- Carries the small motor that pitches a robot's wrist, and slides to tension its belt.
- Datum: the motor's axis at mid-adjustment; x points to the wrist axis, 114 mm away.
- Motor: 40 mm square flange, 30 mm pilot, four 3.4 mm holes on a 46 mm circle at 45°, screws entered from the motor's side. 0.6 kg.
- Four standoffs with M4 threads end flush with the motor's flange face, at (−2, ±26) and (26, ±19).
- An M3 jack screw along the x axis pushes the plate away from the wrist; its tip stands at x = 32, 1.5 mm outside the flange face.
- Travel needed: 2 mm along x.
- A cover's inner wall lies at x = −22.5 and at y = ±35.5.
- Belt strands differ by 25 N at most.
- Dry, enclosed. 300 needed yearly.

The tight spot is behind the motor, where the cover leaves 22.5 mm. The plate's rear edge follows the motor's own screws at 20.3 mm, so it still clears the wall by 1.2 mm with the belt fully tight.

The plate is 3 mm S235. That puts its mid-thickness exactly in line with the jack screw, which pushes on a straight nose at x = 32 and does not tip it. Steel also lets 3 mm hold the motor's M3 threads.

A 30.3 mm hole locates the pilot. The four slots are 4.5 mm wide and 6.5 long, along x, so the motor moves square to its shaft while the screws are loose. The shape is flat: laser-cut, drilled and tapped in a jig, then zinc plated.

CAD program (CadQuery, mm):

```python
"""Wrist motor plate."""

import math
import cadquery as cq

CLEAR = 4.5  # for the M4 screws at the ears
PILOT, PCD, SCREW = 30, 46, 3  # of the servo's flange
SMALL_PLATE = 3
PILOT_PLAY = 0.3
TRAVEL = 2  # of the slots that tension a belt
PLATE5_EARS, PLATE5_NOSE = [(-2, -26), (-2, 26), (26, -19), (26, 19)], 32


def outline(circles):
    """The closed band laid anticlockwise round circles (x, y, radius)."""
    turns = [
        math.atan2(by - ay, bx - ax) - math.acos((p - q) / math.hypot(bx - ax, by - ay))
        for (ax, ay, p), (bx, by, q) in zip(circles, circles[1:] + circles[:1])
    ]

    def at(k, t):
        x, y, r = circles[k]
        return x + r * math.cos(t), y + r * math.sin(t)

    band = cq.Workplane("XY").moveTo(*at(0, turns[-1]))
    for k in range(len(circles)):
        start = turns[k - 1]
        sweep = (turns[k] - start) % math.tau
        if k > 0:
            band = band.lineTo(*at(k, start))
        band = band.threePointArc(at(k, start + sweep / 2), at(k, turns[k]))
    return band.close()


(x, _), (_, z), (nose, _), (_, tip) = PLATE5_EARS
shape = [
    (-16.3, -16.3, 4),
    (x, -z, 5.5),
    (nose, -tip, PLATE5_NOSE - nose),
    (nose, tip, PLATE5_NOSE - nose),
    (x, z, 5.5),
    (-16.3, 16.3, 4),
]

# A steel plate with the servo's pilot hole and threads, and slots for screws at its ears
result = (
    outline(shape)
    .extrude(SMALL_PLATE)
    .faces(">Z")
    .workplane(origin=(0, 0, 0))
    .hole(PILOT + PILOT_PLAY)
    .faces(">Z")
    .workplane(origin=(0, 0, 0))
    .polarArray(PCD / 2, 45, 360, 4)
    .hole(SCREW)
    .faces(">Z")
    .workplane(origin=(0, 0, 0))
    .pushPoints(PLATE5_EARS)
    .slot2D(TRAVEL + CLEAR, CLEAR)
    .cutThruAll()
)
```
